- Covers the left drive wheel of a robot vacuum cleaner and holds its swinging arm down on the chassis.
- Datum: floor under the robot's middle; x to the left, y forward, z up.
- Chassis face z 25.4. Well: x 95.8 to 134.6, y −23 to 80; behind that, x 95.8 to 116.8 back to y −38.5. Screw pilots (2.9) at (125, −31), (142.5, −5), (103, 87). Another screw's boss, 6.4 wide, stands at (117.5, 85.6) up to z 27.5.
- Arm pivot: y 64.4, z 30.3; journals 27.4 at the inner wall, 8 at the outer. The chassis carries their lower halves.
- Tyre: 72 × 16, x 99.5 to 115.5, axle at y 10, z 36. The arm's upper stop is at z 55 above the axle.
- A horn, 36 long, with a radius of 7 at the pivot and 3.3 at the tip, rises from the pivot at x 119 to 134, leaning 18° forward; stop it after 30° backward.
- Spring: 13 N forward at x 127, y −12, z 64.5.
- Microswitch: x 115.5, y 48.9, underside z 62.6; two 2.1 holes, 6.5 apart along x, the outer one for a 2 mm screw.
- Deck: z 79.3, with ribs down to 76; one crosses x 127 at y −14.
- Wheel load 33 N. 200,000 a year.

One moulding can be dust cover, upper bearing half, arm stop and spring anchor, so I make it a box in glass-filled nylon with 2.5 mm walls. It drops over the arm and takes three screws. Its front wall has its outside at y 82.5, and if plain would cut 0.1 mm into the chassis's boss at (117.5, 85.6). So that wall has a groove in its outside at x 117.5, 0.4 mm deep and 8 mm wide, from foot to roof. It clears the boss by 0.3 mm; 2.1 mm of wall stay.

The roof's inside is at 55 mm, where the arm stops. The tyre stands higher, so an arch clears it by 1.5 mm above and by 0.8 mm at its outer side. With 33 N in the middle of the 17.8 mm between arch and outer wall, and 20 mm of roof taken as a beam, the stress is about 7 MPa.

Half bearings of 27.7 and 8.3 mm close over the journals. The horn comes up through a slot, whose rear end stops it after 30°.

The spring hooks over a post with a 5.4 mm root: 13 N at 7 mm gives about 6 MPa. The post ends 0.5 mm under the deck's rib, so the hook cannot climb off. A small platform with a peg and a screw hole carries the switch.

CAD program (FreeCAD, mm):

```python
"""Left wheel housing. Here x points to the robot's right: the part is drawn for the right side, then mirrored, and so lies at negative x."""

import FreeCAD as App
import Part
from FreeCAD import Vector
from math import asin, cos, hypot, radians, sin, sqrt, tan

DRAFT = 0.6
JAMB = 3
CORNER = 1.2  # inside radii between walls
CLEAR = 3.3
FLOOR_Z = 25.4
SWITCH_PITCH = 6.5
SWITCH_PEG = 1.95
SWITCH_PILOT = 1.6
AXLE_Y = 10
TYRE_D = 72
WHEEL_STAGES = [(0.5, 12, 48), (0.6, 13, 50), (0.8, 12, 40)]  # module, pinion, wheel
GEAR_AT = [sum(m * (a + b) / 2 for m, a, b in WHEEL_STAGES[:k]) for k in range(4)]
ARM, ARM_RISE, ARM_DROP = GEAR_AT[3], 6, 30
PIVOT_Y, PIVOT_Z = AXLE_Y + ARM * cos(radians(ARM_RISE)), TYRE_D / 2 - ARM * sin(radians(ARM_RISE))
CUP_JOURNAL, TRUNNION_D = 27.4, 8
WELL_X, WELL_STEP_X, WELL_Y, WELL_STEP_Y = (95.8, 134.6), 116.8, (-38.5, 80), -23  # room of a wheel and its arm
HOUSING_Z = 57.5
HOUSING_WALL = 2.5
HOUSING_SCREWS, LUG_T = [(125, -31), (142.5, -5), (103, 87)], 2.5
GROOVE_X, GROOVE_W, GROOVE_T = 117.5, 8, 0.4  # in the front wall's outside, which clears a screw's boss on the chassis
HORN_R = 36
HORN_LEAN = 18
HORN_ROOT = 7
HORN_TIP = 3.3
SPRING_X = 127
ANCHOR_Y = -12
ANCHOR_D = 4
ANCHOR_TOP = 75.5  # it ends close under a rib of the deck, which keeps the spring's hook on it
HORN_Z = PIVOT_Z + HORN_R * cos(radians(HORN_LEAN))
DROP_SWITCH = (115.5, 48.9, 62.6)


def poly(points, z, r=0, inset=0):
    """A counter-clockwise outline with square corners, drawn in by inset; a third number is that corner's radius."""
    corners = []
    for i, p in enumerate(points):
        before, after = points[i - 1], points[(i + 1) % len(points)]
        u = Vector(p[0] - before[0], p[1] - before[1], 0).normalize()
        v = Vector(after[0] - p[0], after[1] - p[1], 0).normalize()
        turn = u.cross(v).z  # 1 at an outer corner, -1 at an inner one
        corner = Vector(p[0], p[1], z) + (v - u) * (turn * inset)
        radius = p[2] if len(p) > 2 else r
        if radius:
            radius -= turn * inset
            corners.append([corner - u * radius, corner + (v - u) * (radius * (1 - sqrt(0.5))), corner + v * radius])
        else:
            corners.append([corner])
    edges = []
    for i, corner in enumerate(corners):
        if len(corner) == 3:
            edges.append(Part.Arc(*corner).toShape())
        edges.append(Part.LineSegment(corner[-1], corners[(i + 1) % len(corners)][0]).toShape())
    return Part.Wire(edges)


def pad(points, z0, z1, draft=0, r=0):
    """The outline extruded from z0 to z1; with draft it narrows toward z1."""
    if not draft:
        return Part.Face(poly(points, z0, r)).extrude(Vector(0, 0, z1 - z0))
    inset = abs(z1 - z0) * tan(radians(draft))
    return Part.makeLoft([poly(points, z0, r), poly(points, z1, r, inset)], True, True)


def block(x0, x1, y0, y1, z0, z1, draft=0):
    return pad([(x0, y0), (x1, y0), (x1, y1), (x0, y1)], z0, z1, draft)


def post(at, d, z0, z1):
    return Part.makeCylinder(d / 2, z1 - z0, Vector(at[0], at[1], z0))


def along_x(d, y, z, x0, x1):
    """A round bar along x."""
    return Part.makeCylinder(d / 2, x1 - x0, Vector(x1, y, z), Vector(-1, 0, 0))


def arc_face(arc, points):
    """A face bounded by an arc through three points and by lines from its end through points to its start."""
    lines = Part.makePolygon([arc[2], *points, arc[0]])
    return Part.Face(Part.Wire([Part.Arc(*arc).toShape()] + lines.Edges))


def root_arc(x, z, r, draft):
    """The fillet at the root of a wall that stands at x on the level z: its start, middle and end."""
    reach, lean = r / tan(radians(90 + draft) / 2), radians(draft)
    k = 1 - r / hypot(reach, r)
    return [(x + reach, z), (x + reach * k, z + r * k), (x - reach * sin(lean), z + reach * cos(lean))]


def well_corners(grow=0):
    inner, outer, step, rear = WELL_X[0] - grow, WELL_X[1] + grow, WELL_STEP_X + grow, WELL_Y[0] - grow
    front = WELL_Y[1] + grow
    return [(inner, rear), (step, rear), (step, WELL_STEP_Y - grow), (outer, WELL_STEP_Y - grow), (outer, front), (inner, front)]


def housing_arch(grow, roof, r):
    """The arch over the tyre, with coves where it meets the roof."""
    axle, arch_r = Vector(0, AXLE_Y, TYRE_D / 2), (TYRE_D + 3) / 2 + grow
    rise = roof + HOUSING_WALL - axle.z
    run = sqrt((arch_r + HOUSING_WALL) ** 2 - rise ** 2)
    feet = []
    for way in (-1, 1):
        centre = axle + Vector(0, way * run, rise)
        down, inward = Vector(0, 0, -1), (axle - centre).normalize()
        middle = (down + inward).normalize()
        feet.append([centre + d * HOUSING_WALL for d in (down, middle, inward)])
    rear, front = feet
    lines = Part.makePolygon([
        front[0],
        Vector(0, AXLE_Y + 40, roof),
        Vector(0, AXLE_Y + 40, roof - 5),
        Vector(0, AXLE_Y - 40, roof - 5),
        Vector(0, AXLE_Y - 40, roof),
        rear[0],
    ])
    side = Part.Wire([
        Part.Arc(*rear).toShape(),
        Part.Arc(rear[2], axle + Vector(0, 0, arch_r), front[2]).toShape(),
        Part.Arc(front[2], front[1], front[0]).toShape(),
    ] + lines.Edges)
    arch = Part.Face(side).extrude(Vector(150, 0, 0))
    arch = arch.common(block(WELL_X[0] - grow, WELL_STEP_X + grow, -50, 90, FLOOR_Z, 80, DRAFT)).Solids[0]
    rims = [e for e in arch.Edges
            if all(v.Z > roof - 0.01 for v in e.Vertexes) and abs(e.Vertexes[0].X - e.Vertexes[-1].X) < 1]
    return arch.makeFillet(r, rims)


def housing_body(t):
    """The right wheel housing as a solid shrunk by t: a box with an arch over the tyre."""
    grow, roof, r = HOUSING_WALL - t, HOUSING_Z - t, CORNER if t else HOUSING_WALL
    box = pad(well_corners(grow), FLOOR_Z, roof, DRAFT, r + 0.5)
    box = box.makeFillet(r, [e for e in box.Edges if all(abs(v.Z - roof) < 0.001 for v in e.Vertexes)])
    body = box.fuse(housing_arch(grow, roof, r)).removeSplitter()
    if t:
        return body
    # at the foot of the arch's cheek
    cheek = WELL_STEP_X + grow - (roof - FLOOR_Z) * tan(radians(DRAFT))
    arc = [Vector(x, -50, z) for x, z in root_arc(cheek, roof, CORNER, DRAFT)]
    cove = arc_face(arc, [
        Vector(cheek - (80 - roof) * tan(radians(DRAFT)), -50, 80),
        Vector(cheek - 5, -50, 80),
        Vector(cheek - 5, -50, roof),
    ]).extrude(Vector(0, 140, 0))
    arch_d = TYRE_D + 3 + 2 * grow
    cove = cove.common(along_x(arch_d - 2 * r - 0.4, AXLE_Y, TYRE_D / 2, 0, 150))
    return body.fuse(cove).removeSplitter()


def housing_notches():
    """The upper halves of the arm's two bearings, which sit on the chassis's saddles."""
    return [along_x(CUP_JOURNAL + 0.3, PIVOT_Y, PIVOT_Z, WELL_X[0] - 6, WELL_X[0] + 3.5),
            block(WELL_X[0] - 6, WELL_X[0] + 3.5, PIVOT_Y - 15.7, PIVOT_Y + 15.7, PIVOT_Z, 20, -JAMB),
            along_x(TRUNNION_D + 0.3, PIVOT_Y, PIVOT_Z, 130, 140),
            block(130, 140, PIVOT_Y - 6.7, PIVOT_Y + 6.7, PIVOT_Z, 20, -JAMB)]


def lug(at, to):
    """A screw's lug: round about the screw, with a square that reaches into the wall."""
    r = 4
    sx, sy = (1 if b > a else -1 for a, b in zip(at, to))
    arc = [Vector(at[0] + sx * r, at[1], FLOOR_Z),
           Vector(at[0] - sx * r * sqrt(0.5), at[1] - sy * r * sqrt(0.5), FLOOR_Z),
           Vector(at[0], at[1] + sy * r, FLOOR_Z)]
    square = [Vector(at[0], to[1], FLOOR_Z), Vector(to[0], to[1], FLOOR_Z), Vector(to[0], at[1], FLOOR_Z)]
    return arc_face(arc, square).extrude(Vector(0, 0, LUG_T))


def spring_anchor():
    """The spring hooks over it."""
    foot_r, top_r, step_z = ANCHOR_D / 2 + 0.7, ANCHOR_D / 2, HORN_Z - 1
    arc = root_arc(foot_r, HOUSING_Z, CORNER, 2)
    points = [
        (foot_r - (step_z - HOUSING_Z) * tan(radians(2)), step_z),
        (top_r, step_z),
        (top_r - (ANCHOR_TOP - step_z) * tan(radians(DRAFT)), ANCHOR_TOP),
        (0, ANCHOR_TOP),
        (0, HOUSING_Z),
    ]
    arc, points = ([Vector(SPRING_X + x, ANCHOR_Y, z) for x, z in part] for part in (arc, points))
    return arc_face(arc, points).revolve(Vector(SPRING_X, ANCHOR_Y, 0), Vector(0, 0, 1), 360)


def wheel_housing():
    lean = radians(ARM_DROP - HORN_LEAN) - asin((HORN_ROOT - HORN_TIP) / HORN_R)
    stop = PIVOT_Y - (HORN_ROOT + (HOUSING_Z - PIVOT_Z) * sin(lean)) / cos(lean) - 0.03  # the horn meets it as the wheel drops
    x, y, z = DROP_SWITCH
    # A switch has a screw in its outer hole and a peg in its inner one.
    screw, peg = (x + SWITCH_PITCH / 2, y), (x - SWITCH_PITCH / 2, y)

    housing = housing_body(0)
    lugs = [lug(at, to) for at, to in zip(HOUSING_SCREWS, [(118, -24), (136, -11), (110, 81)])]
    housing = housing.multiFuse(lugs).removeSplitter()
    housing = housing.multiFuse([
        block(x - 6, x + 6, y - 2.5, y + 2.5, HOUSING_Z - 0.5, z, DRAFT),
        post(peg, SWITCH_PEG, z, z + 3),
        spring_anchor(),
    ]).removeSplitter()

    slot = [(118, stop), (WELL_X[1] - 0.4, stop), (WELL_X[1] - 0.4, WELL_Y[1] - 0.4, 1.5), (118, WELL_Y[1] - 0.4)]
    housing = housing.cut(housing_body(HOUSING_WALL))
    housing = housing.cut(pad(slot, 50, 60))
    housing = housing.cut(block(x - 4.2, x + 0.8, y - 0.9, y + 0.9, HOUSING_Z - HOUSING_WALL, z - 1.8, DRAFT))
    housing = housing.cut(post(screw, SWITCH_PILOT, HOUSING_Z - 0.5, z))
    for tool in housing_notches() + [post(at, CLEAR, 20, 30) for at in HOUSING_SCREWS]:
        housing = housing.cut(tool)
    front = WELL_Y[1] + HOUSING_WALL
    groove = block(GROOVE_X - GROOVE_W / 2, GROOVE_X + GROOVE_W / 2, front - GROOVE_T, front + 1, FLOOR_Z, HOUSING_Z, -DRAFT)  # it leans with the wall
    return housing.cut(groove).removeSplitter()


result = wheel_housing().mirror(Vector(0, 0, 0), Vector(1, 0, 0))
Part.show(result)
```
